We need the black patch round the left eye of a panda-headed inspection robot, 20 a year. It is a marking, but it gets wiped and knocked.

Datum: the head's centre. The head is a body of revolution about the upright axis, with radius 132.5 mm at 54 below centre, 138.5 at 10 below, 131 at 34 above and 101 at 81 above. The eye faces 33° to the left of straight ahead. Its lamp, 42 mm across, passes through the patch at radius 135.5, 17 above centre, and points 11° upward.

The cheek is 3 mm thick. It can be recessed by 1.6 mm, and the recess will follow your outline. Keep at least 5 mm away from the camera slot, whose edge is 29 mm left of the head's middle plane. Tunnel damp and dust, -10 to 45 °C.

The patch has to follow a doubly curved head, and 20 a year pay for no mould. I print it in PA12 powder, then polish it and paint it black.

It is a 2 mm shell between two surfaces offset from the head's skin. 1.5 mm lies in the recess, which leaves 0.1 for adhesive, and 0.5 stands proud, so the colour ends at a crisp edge without masking.

The outline is one closed curve, about 86 mm wide and 78 high. It reaches further outward than toward the camera slot and droops at the outer side, which gives the panda look. The lamp's hole is 42.2 mm and follows the lamp's own axis, 11° upward, so the gap round the bezel stays even. The lamp and the recess locate the patch; it needs no pegs or screws.

The model, in CadQuery:

```python
"""Left eye patch."""

import math
import cadquery as cq

HEAD = [(5, -111), (41, -110), (74, -105), (99, -95), (118, -80), (132.5, -54), (138.5, -10), (131, 34), (101, 81), (66, 106), (30, 119), (3, 121.8)]  # radius, height
EYE_TURN = 33
EYE = [(-39, 21), (-33, 35), (-20, 43), (-4, 44), (16, 40), (33, 27), (44, 11), (47, -6), (41, -23), (27, -33), (10, -34), (-2, -28), (-11, -16), (-21, -4), (-33, 7)]
EYE_PROUD, EYE_SUNK = 0.5, 1.5
LAMP_AT = (135.5, 17)
LAMP_RISE = 11
LAMP_D = 42


def head_body(depth=0):
    """The body of what lies depth under the head's skin."""
    guide = cq.Edge.makeSpline(
        [cq.Vector(r, h, 0) for r, h in HEAD],
        tangents=[cq.Vector(1, 0, 0), cq.Vector(-1, 0, 0)],
    )
    spots = []
    for k in range(31):
        at, along = guide.positionAt(k / 30), guide.tangentAt(k / 30)
        spots.append((at.x - along.y * depth, at.y + along.x * depth))
    return (
        cq.Workplane("XZ")
        .spline(spots, tangents=[(1, 0), (-1, 0)])
        .lineTo(0, spots[-1][1])
        .lineTo(0, spots[0][1])
        .close()
        .revolve(360, (0, 0, 0), (0, 1, 0))
    )


def eye_prism():
    return (
        cq.Workplane("XZ", origin=(0, -100, 0))
        .spline(EYE, periodic=True)
        .wire()
        .extrude(60)
    )


def lamp_hole():
    rise = math.radians(LAMP_RISE)
    place = cq.Plane(
        origin=(0, -LAMP_AT[0], LAMP_AT[1]),
        xDir=(1, 0, 0),
        normal=(0, -math.cos(rise), math.sin(rise)),
    )
    return cq.Workplane(place).circle(LAMP_D / 2 + 0.1).extrude(25, both=True)


def make_left_eye_patch():
    # made facing the front, then turned to the eye's place
    return (
        eye_prism()
        .intersect(head_body(-EYE_PROUD))
        .cut(head_body(EYE_SUNK))
        .cut(lamp_hole())
        .rotate((0, 0, 0), (0, 0, 1), EYE_TURN)
    )


result = make_left_eye_patch()
```
